A soccer robot kicks with a fast plunger. This piece is its rear end: it takes the return spring, and it stops the plunger when a shot misses the ball. Everything here is accelerated with each shot, so grams count.

Measured rearward from the back face of the steel core, which is 26 mm in diameter:
- An M8 stud stands out 22 mm from the core. The joint is tightened to 30 N m, and only the tail's rear face can be reached.
- The piece slides into a guide of 26.2 mm bore.
- The return spring, 26.9 mm inside and 30.5 outside, must bear at 63.5 mm, pushing rearward with up to 62 N.
- A rubber buffer, 33.5 mm inside and 48 outside at its end, meets the same face after 78 mm of stroke. It stops 41 J with a peak of about 5 kN.
- A wheel turns 74.5 mm behind the core when the plunger is at rest. Thrown back after a missed shot, the plunger overruns its rest by 5 mm.

Six are needed each year.

Low mass and a 5 kN stop point to 7075, turned from bar. The body is 26 mm across, like the core, and ends in a 48 mm collar 5 mm thick. The collar's front face, at 63.5 mm, takes both spring and buffer.

At the collar's root, 5000 N on a 7.5 mm arm spreads over a circumference of 82 mm. That gives 459 N mm per mm, and 459 x 6/5² = 110 MPa, which 7075 carries.

The M8 thread uses the stud's full 22 mm. Behind it the piece is bored to 20 mm, which takes out about 41 g and leaves about 76 g. The 3 mm wall sees 5000/217 = 23 MPa in tension. Beside the collar it also takes up part of the 459 N mm per mm; even all of it would add 459 x 6/3² = 306 MPa. Together that is 329 MPa, still below the 500 MPa or so at which 7075-T6 yields, but the wall should not be made thinner.

Two 4.2 mm holes on a 38 mm circle in the collar take a pin spanner, since only the rear face can be reached. The total length of 68.5 mm leaves 6 mm to the wheel at rest, and 1 mm when the plunger overruns by 5 mm.

CAD program (CadQuery, mm):

```python
"""Plunger tail."""

import cadquery as cq

LEAD_IN = 0.5
PLUNGER_D = 26
TAIL_L = 68.5
PLUNGER_BORE = 20
TAIL_COLLAR_D = 48
TAIL_COLLAR_T = 5
STUD_L = 35
STUD_IN_CORE = 13
SPANNER_PCD, SPANNER_HOLE = 38, 4.2  # for a pin spanner, which tightens the joint with the core to 30 N m

collar = TAIL_L - TAIL_COLLAR_T
tail = (
    cq.Workplane("XY")
    .circle(PLUNGER_D / 2)
    .extrude(collar)
    .faces("<Z")
    .edges()
    .chamfer(LEAD_IN)
    .faces(">Z")
    .workplane()
    .circle(TAIL_COLLAR_D / 2)
    .extrude(TAIL_COLLAR_T)
    .faces(">Z")
    .edges()
    .chamfer(LEAD_IN)
)

tail = (
    tail.copyWorkplane(cq.Workplane("XY", origin=(0, 0, TAIL_L)))
    .hole(PLUNGER_BORE, TAIL_L - (STUD_L - STUD_IN_CORE))
    .copyWorkplane(cq.Workplane("XY", origin=(0, 0, TAIL_L)))
    .hole(8)
    .copyWorkplane(cq.Workplane("XY", origin=(0, 0, TAIL_L)))
    .polarArray(SPANNER_PCD / 2, 90, 360, 2)
    .hole(SPANNER_HOLE, TAIL_COLLAR_T)
)

result = tail
```
